A grilling basket's handle is a closed loop of 3 mm coated wire, and it needs something cool and thick enough to hold, 200,000 a year. From the front of the basket, the handle's two legs have axes 23 mm apart at 276 mm and 24.4 mm at 475 mm, and join in a round end whose inside is at 485 mm; the piece must fit between the legs without fasteners, leave room behind it for a 10 mm hook, and stay at least 10 mm clear of a lid tongue that ends at 335 mm. A hand 100 mm wide holds it, and it takes a bending moment of about 1.34 N·m about its middle from the loaded basket, which weighs about 5 N, and the twist of turning it over. It gets wet in washing.

Beech insulates, stands washing when oiled, and can be made in strip on a four-side moulder, so the piece has one section along its whole length. It is 112 mm long for a 100 mm hand, and 26 × 12 mm with 4 mm radii on the long edges.

The handle has no free ends to push into holes, so the legs spring into a groove along each side. The groove roots are 22 mm apart, which forces the legs' axes out to 25 mm. That is more than they are bent to anywhere, so they clamp the wood.

The grooves are 3.1 mm wide for the coated wire and 2 mm deep, so the legs stand 1 mm proud. Their walls carry the bending moment. If the reactions act about 75 mm apart, the moment makes them 1340 / 75 = 18 N, and half the basket's weight brings the front one to about 20 N, little for beech. Lengthwise, friction and the clamping alone would let the grip slide forward at a push of an estimated 5 to 11 N. A hand can push harder than that, and the loaded basket held nose up already weighs about 5 N. The grip's front end sits at 356 mm, 21 mm behind the tongue, so a slide of more than 11 mm would break the 10 mm clearance. The grip is therefore also bonded with waterproof epoxy in the rear 60 mm of both grooves as it is fitted. It springs in 49 mm further forward, where the legs give most, and is driven back, so epoxy nearer the front would be left on the legs where the locking loop slides. The beech is oiled only after the epoxy has set, because epoxy holds badly on oiled wood. At only 0.5 MPa, well below what epoxy holds on bare beech and sound paint, the bond over 2 × 60 × 3 mm holds 180 N, 36 times the loaded basket's weight, so the grip stays 21 mm behind the tongue.

The model, in CadQuery:

```python
"""Grip. The origin is the middle of its front end, 356 mm from the front of the basket; x runs back along the handle."""

import cadquery as cq

FRAME_D = 3
LEG_Y = 12.5
GRIP_LENGTH = 112
GRIP_WIDTH = 26
GRIP_THICK = 12
GRIP_R = 4
GROOVE_WIDTH = 3.1  # for the coated wire
ROOT_Y = LEG_Y - FRAME_D / 2

# Waterproof epoxy goes in the rear 60 mm of both grooves at fitting; the beech is oiled once it has set
grooves = (
    cq.Workplane("YZ")
    .pushPoints([(-GRIP_WIDTH / 2, 0), (GRIP_WIDTH / 2, 0)])
    .slot2D(GRIP_WIDTH - 2 * ROOT_Y, GROOVE_WIDTH)
    .extrude(GRIP_LENGTH)
)

grip = (
    cq.Workplane("YZ")
    .rect(GRIP_WIDTH, GRIP_THICK)
    .extrude(GRIP_LENGTH)
    .edges("|X")
    .fillet(GRIP_R)
    .cut(grooves)
)

result = grip
```
